We need 600 of these a year. Each joins the two ends of an open toothed belt under a sliding saddle, and the ends must be gripped before the saddle goes on.

Datum: the rails' seat under the saddle's middle; x along the belt, y across from the pulleys' centre line, z up. The belt is 15 wide, centred at z 12.6, with its tooth side at y 11.1 and its back at y 12.3. A bought toothed plate, 36 long, fills y 2 to 11.1 and z 4.8 to 22. A loose steel plate 36 x 17 x 1.9 lies on the belt's back. The saddle's underside is at z 22, with screw holes for M3 at (±14, 18.5).

Carriages leave 37.9 along x, a rail begins at y 22.5, and the returning belt's teeth reach y -9.9. The belt drives the saddle with 100 N at most. Dry, indoors.

The belt's ends need squeezing sideways into the teeth while everything lies open, so the anchor is a channel. Toothed plate, belt and steel plate drop in from above, and two M4 set screws through one wall press them together. The screws sit at x ±7.5, one for each belt end, and each end gets six teeth of the 36 mm length.

The channel is 13 mm wide, which leaves 0.8 mm for slipping the steel plate in. The screw wall is 7 mm thick to give the M4 threads length; the far wall is 5 mm and the floor 3.8 mm, and together they take the squeeze only if each set screw is tightened to 0.3 N·m and no more. That presses each belt end with about 375 N (torque over 0.2 x 4 mm), well over the 100 N of drive. The two screws' 750 N, 12.6 mm above the middle of the floor's thickness, bend its 36 x 3.8 section with 109 MPa, and 6061-T6 yields at about 240 MPa. At 1 N·m it would be 364 MPa and the channel would bend open toward the rail, so the screws are set with a torque driver, and medium thread lock keeps them there. The underside stays 1 mm off the rails' seat, and the outer face stops at y 22, half a millimetre from the rail.

It is milled from 6061-T6 plate. Two blind M3 threads in the thick wall's top take the saddle's screws, and the set screws' threads are tapped in a jig.

The model, in CadQuery:

```python
"""Belt anchor."""

import math
import cadquery as cq

SIDES = (-1, 1)
PITCH = {3: 0.5, 4: 0.7, 5: 0.8, 6: 1, 8: 1.25}  # ISO 261, coarse
DRILL_POINT = 0.3  # height of a 118 degree point, times the diameter
TAP_DRILL = {3: 2.5, 4: 3.3, 5: 4.2, 6: 5, 8: 6.8}
BELT_PITCH = 3
BELT_LAND = 0.38
TEETH = 24
PITCH_R = TEETH * BELT_PITCH / (2 * math.pi)
SADDLE_ROOF = 22
ANCHOR_L = 36
ANCHOR_V = (-3, 22)
ANCHOR_W = (1, 4.8)
ANCHOR_SCREW = (14, 18.5)
GRIP_V = (2, PITCH_R - BELT_LAND)
ANCHOR_WALL = 15
BELT_SET_SCREW = (7.5, 15.5, 6)


def block(x, y, z):
    return cq.Workplane("XY", origin=(x[0], y[0], z[0])).box(
        x[1] - x[0], y[1] - y[0], z[1] - z[0], centered=False
    )


def tapped_blind(thread, depth):
    """A thread, with the tap drill three pitches deeper."""
    core, floor = TAP_DRILL[thread], depth + 3 * PITCH[thread]
    return (
        cq.Workplane("XZ")
        .polyline([
            (0, 0),
            (thread / 2, 0),
            (thread / 2, -depth),
            (core / 2, -depth),
            (core / 2, -floor),
            (0, -floor - core * DRILL_POINT),
        ])
        .close()
        .revolve(360, (0, 0), (0, 1))
    )


def make_belt_anchor():
    """A channel in which grip, belt and plate are squeezed together. Origin: on the seat, under the middle of the saddle."""
    length = (-ANCHOR_L / 2, ANCHOR_L / 2)
    anchor = block(length, ANCHOR_V, (ANCHOR_W[0], SADDLE_ROOF))
    anchor = anchor.cut(block(length, (GRIP_V[0], ANCHOR_WALL), (ANCHOR_W[1], SADDLE_ROOF)))

    anchor_screw = tapped_blind(3, 8.5)
    for side in SIDES:
        anchor = anchor.cut(anchor_screw.translate((side * ANCHOR_SCREW[0], ANCHOR_SCREW[1], SADDLE_ROOF)))

    belt_set_screws = (
        cq.Workplane("XZ", origin=(0, ANCHOR_V[1], 0))
        .pushPoints([(side * BELT_SET_SCREW[0], BELT_SET_SCREW[1]) for side in SIDES])
        .circle(4 / 2)
        .extrude(ANCHOR_V[1] - ANCHOR_WALL)
    )
    return anchor.cut(belt_set_screws)


result = make_belt_anchor()
```
